A range sensor warns a guide cane of steps down, and it needs a mount that holds its aim. The mount sits on the front face of a 20 mm square slotted rail; its one M4 screw, in a level 5 mm slot, is the datum. The axle is 80 mm behind and 8 mm below it, 115 mm above the floor. With the cane's body tilted 8 degrees nose up, the beam should meet the floor 300 to 350 mm ahead of the axle. The sensor is an 18 × 24 mm board, 6 mm deep with its lens, held by two 2.2 mm tapping screws 18 mm apart. It weighs 3 g and should sit behind something that takes knocks from the front. Three a year, outdoors in dry weather.

Aim matters more than strength: near the chosen angle, one degree of tilt moves the spot on the floor by about 14 mm. With a single screw the mount could turn, so two keys, 4.7 mm wide, enter the rail's slot 12 to 14 mm either side of it and keep it level.

A 4.5 mm plate, 30 mm wide, hangs 40 mm below the screw to take the knocks. The sensor sits behind it, 20 mm back and 35 mm down, under the rail. Its seat is tilted so that the beam points 62° forward from the body's downward direction. The beam passes about 5 mm under the plate's edge and, with the nose 8° up, meets the floor about 330 mm ahead of the axle.

Tilted seat, keys and plate come out as one piece in powder-printed PA12, so no joint can upset the angle. Two ribs down the plate's front edges stiffen it.

The plate's 40 mm alone wouldn't cover the whole sensor: the tilted sensor's lower end hangs 6 mm below the plate's edge, or 8 mm with the nose 8° up, and a knock at that height would strike it first. So both ribs, with the 3 mm wide strips of plate behind them, run 10 mm further down, to 50 mm below the screw. They end 4 mm lower than the sensor, or 1.6 mm with the nose 8° up. The beam leaves through the 24 mm gap between them, and only something narrower than that can still reach the sensor. A screwdriver with a shank of up to 5 mm reaches both sensor screws through the same gap.

CAD program (CadQuery, mm):

```python
"""Sensor bracket. Its origin is its screw, on the lower rail's front; the sensor looks forward under its lower edge."""

import cadquery as cq

CLEAR = {2: 2.2, 2.5: 2.7, 3: 3.4, 4: 4.5, 5: 5.5, 6: 6.6}
SLOT_W = 5
SENSOR_W = 30
SENSOR_T = 4.5
SENSOR_DROP = 40
SENSOR_GUARD = 10  # the plate's two edges run on by this much, past the sensor's lower end
SENSOR_FOOT = 26
SENSOR_SIZE, SENSOR_AT, SENSOR_SPAN, SENSOR_AIM = (18, 24, 6), (-20, 0, -35), 18, 62


def block(x0, x1, y0, y1, z0, z1):
    return cq.Workplane(origin=(x0, y0, z0)).box(x1 - x0, y1 - y0, z1 - z0, centered=False)


SENSOR_PLACE = cq.Location(SENSOR_AT, (0, -SENSOR_AIM, 0))

half = SENSOR_W / 2
bracket = (
    cq.Workplane("YZ")
    .moveTo(-half, -SENSOR_DROP)
    .lineTo(half, -SENSOR_DROP)
    .lineTo(half, 2)
    .threePointArc((0, 2 + half), (-half, 2))
    .close()
    .moveTo(0, 0)
    .circle(CLEAR[4] / 2)
    .polarArray(10, 0, 360, 4)
    .circle(1.1)
    .extrude(SENSOR_T)
)
for side in (-1, 1):
    y = side * (half - 1.5)
    bracket = bracket.union(block(0, SENSOR_T + 3, y - 1.5, y + 1.5, -SENSOR_DROP - SENSOR_GUARD, -6))  # rib, and the strip of plate behind it
for y in (-half + 1, 12):
    bracket = bracket.union(block(-1.5, 0, y, y + half - 13, -SLOT_W / 2 + 0.15, SLOT_W / 2 - 0.15))  # keys in the rail's slot
for y in (-half, half - 2.5):
    bracket = bracket.union(block(-SENSOR_FOOT, 0, y, y + 2.5, -SENSOR_DROP, 7 - SENSOR_DROP))
seat = (
    cq.Workplane(cq.Plane(SENSOR_PLACE))
    .rect(SENSOR_SIZE[0], SENSOR_W)
    .pushPoints([(0, -SENSOR_SPAN / 2), (0, SENSOR_SPAN / 2)])
    .circle(0.9)
    .extrude(5)
)

result = bracket.union(seat)
```
